This lid closes a delivery robot's body under an open slot, through which a lidar looks out. Posts, sensors and leads pass through it, and it lifts off for service. Datum: x from the middle, y from the wheel axis (front negative); mm.

- Four spacers carry it: M4 at (±132, ±105).
- Welded below: a 2 mm aluminium wall, 442 square outside with 61 corners, and the lining of a front recess, 60 wide inside and reaching back to y = -158.
- Lidar: 77 square, at (0, -111).
- Antenna: 36 across, at (-72, -103).
- Posts: 16 across, at (±100, -135) and (±111, 135).
- Leads with 16 mm plugs pass through bought grommets, for 32 mm holes, at (±124, 163).
- The top edge is exposed to hands. No payload; 200 a year.

The lid has to drop over fixed things, so its openings follow them with a little play: 1 mm round each post, 1.5 mm round the lidar and 2 mm round the antenna. The grommet holes are 32 mm, which lets the plugs through without unwiring.

A laser cuts all of this in one go from 2 mm 5052, the same sheet as the wall it is welded to. The outer top edge is then rounded to 1.5 mm on the router. That rounding stops at the front recess: left alone, the recess's own top edge, some 185 mm long, would stay square from the laser, and hands reach it too. So that edge and the two corners at the recess's mouth get a rounding of at least 0.5 mm, filed by hand after welding. The wall's two corners run on below these and would stay sharp and stand out under the lid, so its designer is asked to draw the same 0.5 mm on them; one pass of the file does both. The outline matches the wall, 442 mm square with 61 mm corners.

The front recess is cut 60 mm wide back to y = -158, flush with its lining, with 2 mm inner corners. Only 7 mm of sheet remains between it and the lidar's opening, and the lining welded under it holds that strip straight. The narrowest web, 6 mm, lies between each rear post's hole and the grommet's.

Four 4.5 mm holes take the M4 screws into the spacers.

The model, in build123d:

```python
"""Mid lid."""

from build123d import *

SKIN_T = 2  # welded 5052 sheet
EDGE_R = 1.5  # the dressed top edge of each cover
MID = 442
MID_R = 61
NOTCH_W = 60
NOTCH_BACK = -158
NOTCH_EDGE_R = 0.5  # filed by hand after welding
CLEAR = {3: 3.4, 4: 4.5, 5: 5.5, 6: 6.6, 8: 9}  # ISO 273 medium


def pair(x, y):
    return [(-x, y), (x, y)]


def four(x, y, cx=0, cy=0):
    return [(cx + i * x, cy + j * y) for j in (-1, 1) for i in (-1, 1)]


CARRIER_X = 130
CARRIER_W = 32
REAR_ARM_W = 60
PIN_FLANGE_T = 2
BUSH_FLANGE_T = 2
TOWER = (20, 60)
CASTER_X = 155
SHEET_BEND_R = 2
COLUMN_X, POST_Y = 100, 135
POST_D = 16
MID_SPACERS = four(132, 105)
PIN_X, ARM_PIN_X = [x - width / 2 - BUSH_FLANGE_T - PIN_FLANGE_T for x, width in ((CARRIER_X, CARRIER_W), (CASTER_X, REAR_ARM_W))]
REAR_TOWER_X = ARM_PIN_X - TOWER[0] / 2
COLUMNS = pair(COLUMN_X, -POST_Y)
REAR_POSTS = pair(REAR_TOWER_X, POST_Y)
POSTS = COLUMNS + REAR_POSTS
GROMMET_HOLE = 32
LID_GROMMETS = pair(124, 163)  # in the lidar's shadow of the rear posts; the deck's plugs pass through them
LIDAR = 77
LIDAR_Y = -111
ANTENNA_AT = (-72, -103)
ANTENNA_D = 36


def circles(points, d, mode=Mode.SUBTRACT):
    """Circles in the open sketch."""
    with Locations(*points):
        Circle(d / 2, mode=mode)


def top_rim(piece):
    return piece.faces().sort_by(Axis.Z)[-1].outer_wire().edges()


with BuildPart() as piece:
    with BuildSketch():
        RectangleRounded(MID, MID, MID_R)
    extrude(amount=SKIN_T)
    fillet(top_rim(piece), EDGE_R)
    with BuildSketch():
        with Locations((0, NOTCH_BACK)):
            RectangleRounded(NOTCH_W, MID / 2, SHEET_BEND_R, align=(Align.CENTER, Align.MAX))
        with Locations((0, LIDAR_Y)):
            RectangleRounded(LIDAR + 3, LIDAR + 3, 10)
        circles(POSTS, POST_D + 2, Mode.ADD)
        circles(MID_SPACERS, CLEAR[4], Mode.ADD)
        circles([ANTENNA_AT], ANTENNA_D + 4, Mode.ADD)
        circles(LID_GROMMETS, GROMMET_HOLE, Mode.ADD)
    extrude(amount=SKIN_T, mode=Mode.SUBTRACT)
    notch_rim = top_rim(piece).filter_by_position(Axis.X, -NOTCH_W / 2 - 0.1, NOTCH_W / 2 + 0.1).filter_by_position(Axis.Y, -MID / 2, NOTCH_BACK + 0.1)
    fillet(notch_rim, NOTCH_EDGE_R)  # it runs on over the outline's rounding and down both corners at the mouth

result = piece.part
```
